We need a stop that fixes how far a stamping die closes. Four stand on the lower shoe and four hang from the upper one, and they meet end to end in pairs. When they touch, the shoes' faces must be 90 mm apart, the same at all four corners.

Each shoe has an M8 thread, 16 mm deep, on the stop's axis. That axis is 16 mm from two edges of the shoe, and these have 1 mm chamfers, so there is room for 30 mm across. Nothing may stand proud of the meeting face.

In normal running the stops only just touch, up to 180 times a minute. If the setter brings the ram down too far, the press's full 250 kN can land on the four pairs. The setter checks the closing height with a lead wire laid across the meeting face.

Yearly need: 160.

Height is what counts here, so each post is 45 mm tall, half the 90 mm gap, and the posts are ground as a set.

The worst load is 250 / 4 = 62.5 kN a pair. I make the post 28 mm in diameter, which fits the 30 mm of room. Inside the 1 mm chamfer and outside the 14 mm screw recess, less the wire grooves of both posts, 329 mm² touches. That gives 62,500 / 329 = 190 MPa. C45 yields at about 305 MPa, so it needs no hardening, and a round post is simply turned from bar.

The screw recess goes down to 18 mm above the foot. An M8 x 30 screw then reaches 12 mm into the shoe, and its head lies 19 mm below the meeting face. A groove 2 mm wide and 0.5 mm deep across that face holds the setter's lead wire.

CAD program (CadQuery, mm):

```python
"""Stop post."""

import cadquery as cq

CLEAR = {3: 3.4, 4: 4.5, 8: 9}
CBORE_D = 14
LEAD_IN = 1
STOP_D = 28
STOP_H = 45
STOP_FLOOR = 18
LEAD_W, LEAD_DEEP = 2, 0.5  # groove for the setter's lead wire

post = (
    cq.Workplane("XY")
    .circle(STOP_D / 2)
    .extrude(STOP_H)
    .edges("%CIRCLE")
    .chamfer(LEAD_IN)
    .faces(">Z")
    .workplane(origin=(0, 0, STOP_H))
    .cboreHole(CLEAR[8], CBORE_D, STOP_H - STOP_FLOOR)
    .faces(">Z")
    .workplane(origin=(0, 0, STOP_H))
    .rect(STOP_D, LEAD_W)
    .cutBlind(-LEAD_DEEP)
)

result = post
```
